Requirements for a distance piece in a robot's neck bearing:

- Two ball bearings, 40 x 52 x 7 mm, sit in one plain 52 mm bore. The gap between their facing sides is 56 mm.
- The lower outer ring rests on a lip, and a snap ring lies over the upper one. The piece keeps the outer rings apart, so that the upper one cannot sink.
- It may touch only the outer rings, which begin at 44.6 mm diameter. The inner rings turn.
- A second distance piece, 44 mm outside and also 56 mm long, is clamped between the inner rings and turns with the shaft in the same space.
- End load: the head's weight and a hand leaning on it, about 100 N.
- It is dropped in from above after the lower bearing.
- One per robot, 500 a year.

The piece is a plain ring whose length matters most, so I turn it from aluminium 6061-T6 and face both ends square. It is 56 mm long, exactly the gap between the bearings. If it is too short, the upper outer ring has end play under the snap ring. If it is too long, it loads the balls endways once the inner rings are clamped, or keeps the snap ring out of its groove. So its length must match that of the turning distance piece within 0.02 mm.

Outside it is 51.9 mm, so it drops into the 52 mm bore without force and still centres itself. Inside it is 48 mm. That keeps its ends on the outer rings, 1.7 mm clear of where they begin, and leaves 2 mm all round to the turning distance piece. The bore's edges have a 0.3 mm chamfer, so no burr lies on a bearing.

The wall is just under 2 mm. Its 306 mm² carry the 100 N end load at 0.3 MPa. A thinner wall would be strong enough too, but would spring in the chuck and lose its square ends.

CAD program (OpenSCAD, mm):

```openscad
// Pan sleeve.

$fn = 96;

PLATE = 3;
FRAME_TOP = 1272;
TOP_PLATE_TOP = FRAME_TOP + PLATE;
PAN_BEARING = [40, 52, 7];
PAN_HOUSING_H = 70;

PAN_BEARINGS = [TOP_PLATE_TOP, TOP_PLATE_TOP + PAN_HOUSING_H - PAN_BEARING[2]];
bore = 48;
outside = PAN_BEARING[1] - 0.1;
length = PAN_BEARINGS[1] - PAN_BEARINGS[0] - PAN_BEARING[2];
size = 0.3;  // chamfer at both ends of the bore

module spacer() {
    rotate_extrude()
        polygon([
            [bore / 2 + size, 0],
            [outside / 2, 0],
            [outside / 2, length],
            [bore / 2 + size, length],
            [bore / 2, length - size],
            [bore / 2, size]
        ]);
}

spacer();
```
